Torque crosses from a dry shaft to a wet propeller by magnets, and this fixed wall between them keeps out sea water at 3 MPa. Distances run aft from the housing's tail face. The housing has an M24 x 1 thread, 8 mm deep, and a 26 x 1.5 mm O-ring in a face groove reaching 30 mm diameter. The inner magnets, 19.4 mm across, turn from 12 to 34 mm; the outer ones, with a 23.2 mm bore, from 4.6 to 35 mm. A rotating ring passes 3.5 mm from the tail face. The propeller's hub runs on two plain bushes of 8 mm bore, at 38.3 to 45.8 and 56.5 to 64 mm, kept on by an M5 screw and washer. Thrust is about 50 N either way at 2,700 rpm. Annual need: 100.

The magnets leave 1.9 mm of radius for a wall and two running gaps. Stainless 316 is strong, resists sea water and is practically non-magnetic; a magnetic steel would short the coupling's field.

The can is 20.2 mm inside and 22.2 mm outside. Its 1 mm wall leaves gaps of 0.4 and 0.5 mm. Hoop stress is 3 x 11.1 / 1 = 33 MPa, and the wall would yield, near 18 MPa of pressure, before it could buckle. The end is 2.5 mm thick.

Can and propeller stub are turned from one bar, so no joint can leak and the bushes run true to the magnets. The stub is 7.9 mm across, which leaves a 0.05 mm film of water all round, and is tapped M5. A 34 mm flange, 2.5 mm thick, covers the O-ring and clears the rotating ring by 1 mm. Two flats 32 mm apart take a spanner.

CAD program (CadQuery, mm):

```python
"""Barrier. The sealed can between the magnet rotors; its stub carries the propeller. Z runs aft, and the housing's tail face lies at z = 127."""

import cadquery as cq

TAP_DRILL = {2: 1.6, 2.5: 2.05, 3: 2.5, 4: 3.3, 5: 4.2, 6: 5, 12: 10.5, 20: 18.5}
BREAK = 0.3  # broken edge
LEAD = 0.5  # lead-in chamfer
TAIL_AT = 127
GROOVE_W = 2
BARRIER_THREAD, BARRIER_AT, BARRIER_FLANGE, BARRIER_FLATS = 24, 119, (34, 2.5), 32
BARRIER_MOUTH = BARRIER_AT + 1
BARRIER_NECK = 22.7
CAN_BORE, CAN_D, CAN_FLOOR, CAN_END = 20.2, 22.2, 162.5, 165
STUB_D, STUB_END, STUB_THREAD = 7.9, 191.3, 10


def half_section(*corners):
    """The half section of a turned piece about Z, from corners (diameter, z) or (diameter, z, chamfer)."""
    spots, points = [cq.Vector(c[0] / 2, c[1]) for c in corners], []
    for k, (corner, spot) in enumerate(zip(corners, spots)):
        if len(corner) == 3:
            points += [spot + (other - spot).normalized() * corner[2] for other in (spots[k - 1], spots[(k + 1) % len(spots)])]
        else:
            points.append(spot)
    return cq.Workplane("XZ").polyline([(p.x, p.y) for p in points]).close()


relief, flange = TAIL_AT - GROOVE_W, TAIL_AT + BARRIER_FLANGE[1]
barrier = half_section(
    (CAN_BORE, BARRIER_MOUTH), (BARRIER_THREAD, BARRIER_MOUTH, 0.7), (BARRIER_THREAD, relief), (BARRIER_NECK, relief), (BARRIER_NECK, TAIL_AT), (BARRIER_FLANGE[0], TAIL_AT, BREAK),
    (BARRIER_FLANGE[0], flange, BREAK), (CAN_D, flange), (CAN_D, CAN_END, LEAD), (STUB_D, CAN_END), (STUB_D, STUB_END, BREAK),
    (5, STUB_END), (5, STUB_END - STUB_THREAD), (TAP_DRILL[5], STUB_END - STUB_THREAD), (TAP_DRILL[5], STUB_END - STUB_THREAD - 2), (0, STUB_END - STUB_THREAD - 3.3),
    (0, CAN_FLOOR), (CAN_BORE, CAN_FLOOR),
).revolve(360, (0, 0, 0), (0, 1, 0))

flats = (
    cq.Workplane("XY", origin=(0, 0, TAIL_AT))
    .rarray(BARRIER_FLATS + 5, 1, 2, 1)
    .rect(5, BARRIER_FLANGE[0])
    .extrude(BARRIER_FLANGE[1])
)

result = barrier.cut(flats)
```
